This is the rear wall of a lift-out litter bin on a harbour boat.

The bin's two sides and floor are one trough of 1.5 mm 316 sheet, 538 mm wide outside, open at this end. Its side lips finish 361.5 mm above the underside of the floor, which is the datum. The wall closes the trough's end and is welded to it.

- Water must drain freely; litter thicker than 8 mm must stay in.
- A tube handle, 10 mm thick with feet 200 mm apart, is welded above the top edge, centred 11 mm outside the wall. It takes a third of 600 N when the bin is hoisted.
- When the bin is drawn back, the wall's outer face stops flat against a beam, from 113 to 163 mm above the datum.
- Hands grip the top edge.
- It stands in sea water all day.
- 12 a year.

Welded to a 316 trough and standing in sea water, the wall is 1.5 mm 316 as well, laser-cut and folded once.

It is 538 mm wide and 361.5 mm high, so it covers the trough's end and finishes level with the side lips. The top is folded outward into a 22 mm lip. That stiffens the edge, gives hands a smooth bend on the inside and seats the handle. On the outside, though, fingers curl under the lip's free edge, which a plain laser cut would leave square, with a sharp corner at each end. So both corners have a 5 mm radius, and before the sheet is folded this edge is rounded to about 0.5 mm on both faces. Each handle foot pulls 100 N about 11 mm from the wall; on a strip some 30 mm wide this gives about 100 MPa, under half of yield.

Fifty-six slots of 100 × 7 mm drain it, in 14 rows of four from 17 to 233 mm up. Their width keeps back 8 mm litter. Between rows 9 mm of metal remains, and 31 mm at each side stays plain for the weld. Nothing stands out from the face where it meets the beam.

CAD program (FreeCAD, mm):

```python
"""Bin back."""

import math

import FreeCAD as App
import Part
from FreeCAD import Vector

RAIL_T = 4
RAIL_X = 305
RUNNER_W = 30
RUNNER_PLAY = 2
BIN_H = 360
BIN_SILL = 270
BIN_LIP = 22
LIP_CORNER = 5  # hands grip the lip: before folding, its free edge is also rounded to 0.5 on both faces
BIN_T = 1.5
BIN_W = 2 * (RAIL_X - RAIL_T - RUNNER_PLAY - RUNNER_W)
DRAIN = (100, 7)
DRAIN_PITCH = (125, 16)
DRAIN_ROWS = (33, 14)


def bend_radius(t):
    return t if t < 3 else t + 1


def strip(height, lip, t):
    """The section of a bent sheet: up from the origin, then folded towards -y at the top."""
    inner = bend_radius(t)
    outer = inner + t
    y, z = -inner, height - outer  # centre of the bend
    c = math.cos(math.radians(45))
    a = Vector(0, t, 0)
    b = Vector(0, t, z)
    d = Vector(0, y, height)
    e = Vector(0, t - lip, height)
    f = Vector(0, t - lip, height - t)
    g = Vector(0, y, height - t)
    h = Vector(0, 0, z)
    o = Vector(0, 0, 0)
    return Part.Face(Part.Wire([
        Part.LineSegment(a, b).toShape(),
        Part.Arc(b, Vector(0, y + outer * c, z + outer * c), d).toShape(),
        Part.LineSegment(d, e).toShape(),
        Part.LineSegment(e, f).toShape(),
        Part.LineSegment(f, g).toShape(),
        Part.Arc(g, Vector(0, y + inner * c, z + inner * c), h).toShape(),
        Part.LineSegment(h, o).toShape(),
        Part.LineSegment(o, a).toShape(),
    ]))


def slot(length, width, depth):
    """A slot along x, centred on the origin and cut towards +y."""
    r = width / 2
    x = length / 2 - r
    profile = Part.Wire([
        Part.LineSegment(Vector(-x, 0, -r), Vector(x, 0, -r)).toShape(),
        Part.Arc(Vector(x, 0, -r), Vector(x + r, 0, 0), Vector(x, 0, r)).toShape(),
        Part.LineSegment(Vector(x, 0, r), Vector(-x, 0, r)).toShape(),
        Part.Arc(Vector(-x, 0, r), Vector(-x - r, 0, 0), Vector(-x, 0, -r)).toShape(),
    ])
    return Part.Face(profile).extrude(Vector(0, depth, 0))


height = BIN_H + BIN_T

plate = strip(height, BIN_LIP, BIN_T).extrude(Vector(BIN_W, 0, 0))
plate.translate(Vector(-BIN_W / 2, 0, 0))

drain = slot(*DRAIN, BIN_T)
columns, rows = 4, DRAIN_ROWS[1]
plate = plate.cut([
    drain.translated(Vector(
        (i - (columns - 1) / 2) * DRAIN_PITCH[0],
        0,
        BIN_SILL / 2 - 10 + (j - (rows - 1) / 2) * DRAIN_PITCH[1],
    ))
    for i in range(columns)
    for j in range(rows)
])

lip_corners = [
    e for e in plate.Edges
    if abs(e.CenterOfMass.y - (BIN_T - BIN_LIP)) < 0.01 and abs(e.Length - BIN_T) < 0.01
]
plate = plate.makeFillet(LIP_CORNER, lip_corners)

result = plate
Part.show(result)
```
